Please design the roof of a control cabinet, 2,150 mm above the floor. The cabinet stands in a mill where dust settles on every level surface, and fitters will put tools on top of it.

The two side walls are 2 mm sheet, folded to a channel with an outer bend radius of 4 mm. Their outer faces are 780 mm apart and they are 390 deep. They stop 3 mm short of the cabinet's full height. Between them, at front and back, 80 mm strips close the top edge. The roof must close the box tightly on all of these. Cables enter through the floor and one side, and cooling air through the other side, so nothing has to pass through the roof. 60 a year.

Nothing passes through, so the best roof against dust is an unbroken sheet. It lies on top of the walls rather than between them: the joint then faces sideways, and dust can't settle into it.

I laser-cut it from 3 mm DC01, which fills the height that the walls leave and brings the cabinet to its full size. The outline is 780 x 390 mm, flush with the walls. Its corners have a 4 mm radius to follow their bends, so no sharp tip stands out for a hand to catch on.

3 mm rather than the walls' 2 also keeps a plain sheet, with no folds to stiffen it, flatter during welding and under a toolbox. Powder coating comes after the cabinet is welded.

The model, in CadQuery:

```python
"""Cabinet end."""

import cadquery as cq

CABINET_W = 780
CABINET_D = 390
END_T = 3

result = (
    cq.Workplane("XY")
    .box(CABINET_W, CABINET_D, END_T, centered=(True, False, False))
    .edges("|Z")
    .fillet(4)
)
```
